- Axle for a belt pulley at a band sealer's outlet, which is slid along to tension the belt and then locked from below with a spanner.
- Datum: the underside of an 8 mm steel plate, measured downward. The plate has a slot 6.6 mm wide that gives 14 mm of travel.
- An M6 square-neck bolt sits in the slot from above, held against turning, and reaches 8 mm below the plate.
- The pulley is 8 mm high, its upper face 47 mm below the plate. Its bore is 14 mm for the first 2 mm; then comes a 6 x 17 x 6 ball bearing, with its upper face at 49 mm.
- An M3 x 8 screw with a 9 mm washer holds the bearing from below.
- The belt's middle runs at 51 mm. It is squeezed against a second belt with about 25 N.
- Two per machine, 1,200 a year; dry room.

The bolt can't turn in its slot, so the stud itself is the nut. That is why it is turned from hexagon bar, 12 mm across flats: a spanner fits anywhere along it, and no flats have to be milled. Free-cutting steel suits the turning and the two threads, and it is zinc plated.

- The hexagon measures 13.9 mm over its corners, too close to the pulley's 14 mm bore. It therefore ends at 46 mm, 1 mm above the pulley, and a round neck of 9 mm diameter goes on through the bore to the bearing's inner ring at 49 mm.
- The journal is 6 mm in diameter and 5.8 long, 0.2 shorter than the bearing. The end screw's washer so clamps the inner ring against the neck.
- The M6 thread is 10 mm deep, so the bolt's 8 mm tighten before it bottoms.
- At the foot the squeeze gives 25 N x 51 mm / 170 mm³ = 7.5 N/mm². That leaves plenty for the belt's own pull.

The part in CadQuery (millimetres):

```python
"""Exit stud."""

import math

import cadquery as cq

GAP = 0.2  # between the journal's end and the end screw's washer
LEAD_IN = 0.4
PITCH = {3: 0.5, 6: 1}  # ISO 261 coarse threads
BEARINGS = {606: (6, 17, 6)}  # ISO 15: bore, outside, width
PLATE_TOP = 1045
PLATE_T = 8
PLATE_Z = PLATE_TOP - PLATE_T
GUIDE_BELT_Z = 986
PULLEY_H = 8
STUD_BARS, STUD_TAPS = {"exit": 12}, (10, 8)
STUD_NECK = 3  # a hexagon stud is round where it enters its pulley


def tap(piece, face, m, depth):
    """A blind thread, with the core hole three pitches deeper."""
    core = round(m - PITCH[m], 1)
    return piece.faces(face).workplane().cboreHole(core, m, depth, depth + 3 * PITCH[m])


def stud(number, d, reach, end):
    """A fixed axle from hexagon bar: its foot, tapped M6, is z = 0, and the bearing begins at reach. The screw in its end clamps
    the bearing."""
    bore, outside, width = BEARINGS[number]
    shoulder = round(bore + 0.3 * (outside - bore))
    piece = (
        cq.Workplane("XY")
        .polygon(6, d / math.cos(math.pi / 6))
        .extrude(reach - STUD_NECK)
        .faces(">Z").workplane()
        .circle(shoulder / 2)
        .extrude(STUD_NECK)
        .faces(">Z").workplane()
        .circle(bore / 2)
        .extrude(width - GAP)
        .faces(">Z").edges()
        .chamfer(LEAD_IN)
    )
    piece = tap(piece, "<Z", 6, STUD_TAPS[0])
    return tap(piece, ">Z", end, STUD_TAPS[1])


belt_z = GUIDE_BELT_Z

result = stud(606, STUD_BARS["exit"], PLATE_Z - belt_z + PULLEY_H / 2 - BEARINGS[606][2], 3)
```
